The main housing of an air-driven rotary table bolts to the customer's bracket by a 48 mm pilot and M5 screws, on a 41 mm square or 36 mm apart from the side. From its rear face, it takes a 41.96 mm rear body with three M3 screws on a 36 mm circle, the front of a 28 mm vane chamber to 8.5 mm, a 15.02 mm bush from 12 to 17, a 28 mm turning lever from 17.6 to 34, and a 32 x 7 mm table bearing flush with the front end at 42. One side carries two M5 air ports 12 mm apart at 6.5 mm, beside a stopper 8 mm wide, and two M6 stop bolts 19 mm apart at 20.5 mm; each stroke puts 2,060 N on a bolt and 1,550 N on the bush, proof pressure is 1.05 MPa, and 4,000 are needed yearly.

The outside is a square that customers bolt to, and the inside is round and coaxial. An extruded 6063-T6 bar gives the 50 mm square, its bevels and three sunk lands at no machining cost. Sawn lengths are then turned from both ends.

The rear body lands on one floor, 1.5 mm deep, with an O-ring groove inside the screw circle. There the bore opens by 0.05 mm in radius over 1 mm, so that the vane lips enter without being cut. The bush seat is 14.99 mm to H6, which keeps at least 0.008 mm of grip.

Each port runs on as a 2 mm hole 6 mm off centre, so it opens 1 mm clear of the stopper. The M6 threads run through more than 11 mm of wall. The side mounting holes cross one another, so they are plain at 5.2 mm for the first 10 mm and threaded for the next 10.

CAD program (CadQuery, mm):

```python
"""Front body."""

from math import cos, radians, sin, tan
import cadquery as cq

STROKE = 90
PITCH = {2.5: 0.45, 3: 0.5, 4: 0.7, 5: 0.8, 6: 1}  # ISO 261 coarse threads
DRILL_POINT = 140
REAM_SHORT = 0.6  # a reamer stops so far short of the drill's cone
LEAD_IN = 0.3
EDGE = 0.2
DRAFT = 1
SEAT_PRESS = 0.01  # off a seat that grips its bearing, N7
BLOCK_W, BLOCK_H, BLOCK_BEVEL = 50, 30, 2.5
LAND_W, LAND_DEPTH = 26, 0.5
LAND_ANGLES = (90, 180, 270)
REGISTER_D, REGISTER_REAR, REGISTER_FRONT = 48, 2.5, 4.5
NECK_D, NECK_H = 47, 9.5
BLOCK_TOP = REGISTER_REAR + BLOCK_H
NECK_TOP = BLOCK_TOP + NECK_H
MOUNT_THREAD = 5
CROSS_PITCH, CROSS_Z = 36, BLOCK_TOP - 19
CROSS_CLEAR_D, CROSS_CLEAR_DEPTH, CROSS_THREAD_L = 5.2, 10, 10  # plain where other holes cross, then a whole thread
CORNER_PITCH, CORNER_THROUGH_D, CORNER_THREAD_DEPTH = 41, 5.2, 10
PIN_D, PIN_DEPTH, PIN_Z = 4, 4, BLOCK_TOP - 6  # for an ISO 2338 dowel
PORT_THREAD, PORT_THREAD_DEPTH = 5, 5  # M5 x 0.8 air port
PORT_PITCH, PORT_Z = 12, BLOCK_TOP - 26
PORT_WAY_D, PORT_WAY_DEPTH = 2, 13.5
BOLT_THREAD = 6
BOLT_PITCH = 19
BOLT_Z = BLOCK_TOP - 12
BOLT_HOLE_DEPTH = 21  # runs out into the lever's room
KEY_SLOT_L, KEY_SLOT_W, KEY_SLOT_DEPTH, CLAMP_Z = 19, 4, 14.5, BLOCK_TOP - 3.5  # a straight key reaches the clamp screws here
LEVER_ROOM_D = 29
BORE_D = 28
CHAMBER_R = 1.5
CHAMBER_TOP = 8.5
MOUTH_L, MOUTH_RISE = 1, 0.05  # each half of the bore leads the lips in; so shallow that they stay squeezed across the joint
SHAFT_HOLE_D = 6.3
SHAFT_BEARING = (6, 15, 5)  # 696, in the rear body; the bush's seat here is made to the same size
TABLE_BEARING = (20, 32, 7)  # 6804
GLAND_D = 8.5
GLAND_FLOOR = 0.9
SEAT_FLOOR = 3.5  # from the chamber's end to the bearing
BACKUP_T = 0.46
DISH_H = 0.3
DISH_ROOM_D = 10.6
TABLE_SEAT_D = TABLE_BEARING[1] - SEAT_PRESS
BEARING_REACH = SEAT_FLOOR + SHAFT_BEARING[2]
ROOM_FLOOR = CHAMBER_TOP + BEARING_REACH
TABLE_BEARING_Z = NECK_TOP - TABLE_BEARING[2]
JOINT_H = 1.5
JOINT_RING_D, JOINT_CORD, JOINT_GLAND_W, JOINT_GLAND_H = 30, 1, 1.3, 0.75
JOINT_GLAND_D = JOINT_RING_D + 2 * JOINT_CORD
BODY_DOWEL_ANGLE = 90
REAR_D = 42
SCREW_CIRCLE_D = 36
BODY_SCREW_ANGLES = (60, 180, 300)
BODY_SCREW = 3
BODY_THREAD_DEPTH = 6
PEG_X = 11
PEG_PITCH = 5
PEG_HOLE_D, PEG_HOLE_DEPTH = 2, 2.4  # reamed
DOWEL_D, DOWEL_L = 3, 10  # ISO 2338; one clocks the table and takes the blow at the stops, one clocks the rear body
TABLE_D = 47
TABLE_CIRCLE_D = 37
TICK_LONG = 2.8
TICK_DEPTH = 0.12
TICK_D = 25.4 / 32  # the ticks are grooves cut by the side of a plunging 1/32 inch cutter
COLLAR_SCREW = 3
COLLAR_THREAD_DEPTH = 6
COLLAR_ANGLE = STROKE / 2  # the screws lie under the table's large holes at either stop


def polar(radius, angle):
    return radius * cos(radians(angle)), radius * sin(radians(angle))


def lean(height, angle=DRAFT):
    """What a drafted wall of this height loses."""
    return height * tan(radians(angle))


def core_d(thread):
    return round(thread - PITCH[thread], 2)


def core_depth(thread, thread_depth):
    """Depth of the tap drill under a blind thread."""
    return thread_depth + 2 * PITCH[thread]


def pilot_d(reamed):
    """The drill that goes before a reamer."""
    return round(reamed - 0.2, 1)


def point_h(d):
    return d / 2 / tan(radians(DRILL_POINT / 2))


def side(angle, distance=BLOCK_W / 2):
    """The upright plane that faces this way: x runs round the axis, y is the height."""
    return cq.Workplane(cq.Plane((*polar(distance, angle), 0), (*polar(1, angle + 90), 0), (*polar(1, angle), 0)))


def front(height, points):
    """Points on a plane that faces the front."""
    return cq.Workplane("XY", origin=(0, 0, height)).pushPoints(points)


def rear(height, points):
    """Points on a plane that faces the rear; its y runs the other way."""
    plane = cq.Plane((0, 0, height), (1, 0, 0), (0, 0, -1))
    return cq.Workplane(plane).pushPoints([(x, -y) for x, y in points])


def pair(pitch, height):
    return [(-pitch / 2, height), (pitch / 2, height)]


def drilled(at, d, depth, wide=None, mouth=LEAD_IN, flat=False):
    """A hole with its drill point, or a flat bottom; "wide" is the tapped or reamed length (diameter, depth), "mouth" its chamfer."""
    top = (wide[0] if wide else d) / 2
    points = [(0, 0), (top + mouth, 0)] + ([(top, -mouth)] if mouth else [])
    if wide:
        points += [(top, -wide[1]), (d / 2, -wide[1])]
    points += [(d / 2, -depth), (0, -depth - (0 if flat else point_h(d)))]
    hole = cq.Workplane("XZ").polyline(points).close().revolve(360, (0, 0, 0), (0, 1, 0)).val()
    return at.eachpoint(lambda loc: hole.moved(loc), True)


def tapped(at, thread, depth, mouth=EDGE):
    """A blind thread, drawn at its major diameter."""
    return drilled(at, core_d(thread), core_depth(thread, depth), (thread, depth), mouth)


def reamed(at, d, depth, mouth=LEAD_IN):
    """A blind hole for a dowel or peg."""
    return drilled(at, pilot_d(d), depth + REAM_SHORT, (d, depth), mouth)


def shaft_seat(end, way):
    """Bearing seat, back-up ring's room and O-ring gland, from outside toward the chamber's end."""
    seat, floor = (SHAFT_BEARING[1] - SEAT_PRESS) / 2, SEAT_FLOOR - BACKUP_T
    steps = [
        (seat + LEAD_IN, BEARING_REACH), (seat, BEARING_REACH - LEAD_IN), (seat, floor),
        (DISH_ROOM_D / 2, floor), (DISH_ROOM_D / 2, floor - DISH_H),
        (GLAND_D / 2 + lean(LEAD_IN, 30), floor - DISH_H), (GLAND_D / 2, floor - DISH_H - LEAD_IN),
        (GLAND_D / 2, GLAND_FLOOR), (SHAFT_HOLE_D / 2, GLAND_FLOOR),
    ]
    return [(r, end + way * z) for r, z in steps]


FRONT_REGISTER = [(REGISTER_D / 2 - LEAD_IN, 0), (REGISTER_D / 2, LEAD_IN), (REGISTER_D / 2, REGISTER_REAR)]
FRONT_NECK = [
    (NECK_D / 2 - EDGE, NECK_TOP), (NECK_D / 2, NECK_TOP - EDGE), (NECK_D / 2, BLOCK_TOP + REGISTER_FRONT),
    (REGISTER_D / 2, BLOCK_TOP + REGISTER_FRONT - (REGISTER_D - NECK_D) / 2), (REGISTER_D / 2, BLOCK_TOP),
]
FRONT_ROOM = [
    (TABLE_SEAT_D / 2 + LEAD_IN, NECK_TOP), (TABLE_SEAT_D / 2, NECK_TOP - LEAD_IN), (TABLE_SEAT_D / 2, TABLE_BEARING_Z),
    (LEVER_ROOM_D / 2 + LEAD_IN, TABLE_BEARING_Z), (LEVER_ROOM_D / 2, TABLE_BEARING_Z - LEAD_IN), (LEVER_ROOM_D / 2, ROOM_FLOOR),
]
FRONT_SEAT = shaft_seat(CHAMBER_TOP, 1)
CHAMBER_END = [(SHAFT_HOLE_D / 2, CHAMBER_TOP), (BORE_D / 2 - CHAMBER_R, CHAMBER_TOP)]
FRONT_CHAMBER = [
    (REAR_D / 2 + LEAD_IN, 0), (REAR_D / 2, LEAD_IN), (REAR_D / 2, JOINT_H), (BORE_D / 2 + MOUTH_RISE, JOINT_H), (BORE_D / 2, JOINT_H + MOUTH_L),
]
CORNERS_TAPPED = [(s * CORNER_PITCH / 2, s * CORNER_PITCH / 2) for s in (1, -1)]
CORNERS_THROUGH = [(s * CORNER_PITCH / 2, -s * CORNER_PITCH / 2) for s in (1, -1)]
BODY_SCREWS = [polar(SCREW_CIRCLE_D / 2, a) for a in BODY_SCREW_ANGLES]
BODY_DOWEL = polar(SCREW_CIRCLE_D / 2, BODY_DOWEL_ANGLE)
COLLAR_SCREWS = [polar(TABLE_CIRCLE_D / 2, COLLAR_ANGLE + 90 * i) for i in range(4)]
PEG_HOLES = [(s * PEG_X, t * s * PEG_PITCH / 2) for s in (1, -1) for t in (-1, 1)]
TICK_CIRCLE_R = TABLE_D / 2 + TICK_D / 2 - TICK_DEPTH


def block_section():
    """The extruded section: a bevelled square with a sunk land on three sides."""
    half, points = BLOCK_W / 2, []
    for angle in (0, 90, 180, 270):
        edge = [(half, BLOCK_BEVEL - half)]
        if angle in LAND_ANGLES:
            edge += [(half, -LAND_W / 2 - LAND_DEPTH), (half - LAND_DEPTH, -LAND_W / 2), (half - LAND_DEPTH, LAND_W / 2), (half, LAND_W / 2 + LAND_DEPTH)]
        edge += [(half, half - BLOCK_BEVEL)]
        c, s = polar(1, angle)
        points += [(round(x * c - y * s, 3), round(x * s + y * c, 3)) for x, y in edge]
    return points


beyond = BLOCK_W
turned = (
    cq.Workplane("XZ")
    .polyline(FRONT_REGISTER + [(beyond, REGISTER_REAR), (beyond, BLOCK_TOP)] + FRONT_NECK[::-1] + FRONT_ROOM + FRONT_SEAT + CHAMBER_END)
    .tangentArcPoint((CHAMBER_R, -CHAMBER_R))
    .polyline(FRONT_CHAMBER[::-1], includeCurrent=True)
    .close()
    .revolve(360, (0, 0, 0), (0, 1, 0))
)
body = cq.Workplane("XY").polyline(block_section()).close().extrude(NECK_TOP).intersect(turned)

# From the front: collar screws, axial mounting holes, and the scale's index tick
body = (
    body.cut(tapped(front(NECK_TOP, COLLAR_SCREWS), COLLAR_SCREW, COLLAR_THREAD_DEPTH))
    .cut(front(NECK_TOP, [(TICK_CIRCLE_R, 0)]).circle(TICK_D / 2).extrude(-TICK_LONG))
    .cut(tapped(front(BLOCK_TOP, CORNERS_TAPPED), MOUNT_THREAD, CORNER_THREAD_DEPTH, LEAD_IN))
    .cut(drilled(front(BLOCK_TOP, CORNERS_THROUGH), CORNER_THROUGH_D, BLOCK_TOP))
)

# From the rear: the joint's O-ring groove, body screws, dowel and the stoppers' pegs
groove = (
    cq.Workplane("XY", origin=(0, 0, JOINT_H))
    .circle(JOINT_GLAND_D / 2)
    .circle(JOINT_GLAND_D / 2 - JOINT_GLAND_W)
    .extrude(JOINT_GLAND_H)
)
body = (
    body.cut(groove)
    .cut(tapped(rear(JOINT_H, BODY_SCREWS), BODY_SCREW, BODY_THREAD_DEPTH, 0))
    .cut(reamed(rear(JOINT_H, [BODY_DOWEL]), DOWEL_D, DOWEL_L / 2, EDGE))
    .cut(reamed(rear(CHAMBER_TOP, PEG_HOLES), PEG_HOLE_D, PEG_HOLE_DEPTH))
)

# Side mounting holes, counterbored and tapped from all four sides, and the dowel holes in the lands
cross_clear, cross_thread = cq.Workplane("XY"), cq.Workplane("XY")
for a in (0, 90, 180, 270):
    at = side(a).pushPoints(pair(CROSS_PITCH, CROSS_Z))
    cross_clear.add(drilled(at, CROSS_CLEAR_D, CROSS_CLEAR_DEPTH, mouth=EDGE, flat=True))
    cross_thread.add(drilled(at, core_d(MOUNT_THREAD), BLOCK_W / 2 + LEAD_IN, (MOUNT_THREAD, CROSS_CLEAR_DEPTH + CROSS_THREAD_L), 0))
body = body.cut(cross_clear).cut(cross_thread)
for a in LAND_ANGLES:
    body = body.cut(reamed(side(a, BLOCK_W / 2 - LAND_DEPTH).pushPoints([(0, PIN_Z)]), PIN_D, PIN_DEPTH, EDGE))

# Port face: air ports, adjustment bolts and key slot
ports = side(0).pushPoints(pair(PORT_PITCH, PORT_Z))
bolts = side(0).pushPoints(pair(BOLT_PITCH, BOLT_Z))
body = (
    body.cut(tapped(ports, PORT_THREAD, PORT_THREAD_DEPTH))
    .cut(drilled(ports, PORT_WAY_D, PORT_WAY_DEPTH, mouth=0))
    .cut(drilled(bolts, core_d(BOLT_THREAD), BOLT_HOLE_DEPTH, (BOLT_THREAD, BOLT_HOLE_DEPTH - 2 * PITCH[BOLT_THREAD] + 0.5)))
    .cut(side(0).pushPoints([(0, CLAMP_Z)]).slot2D(KEY_SLOT_L, KEY_SLOT_W).extrude(-KEY_SLOT_DEPTH))
)

result = body
```
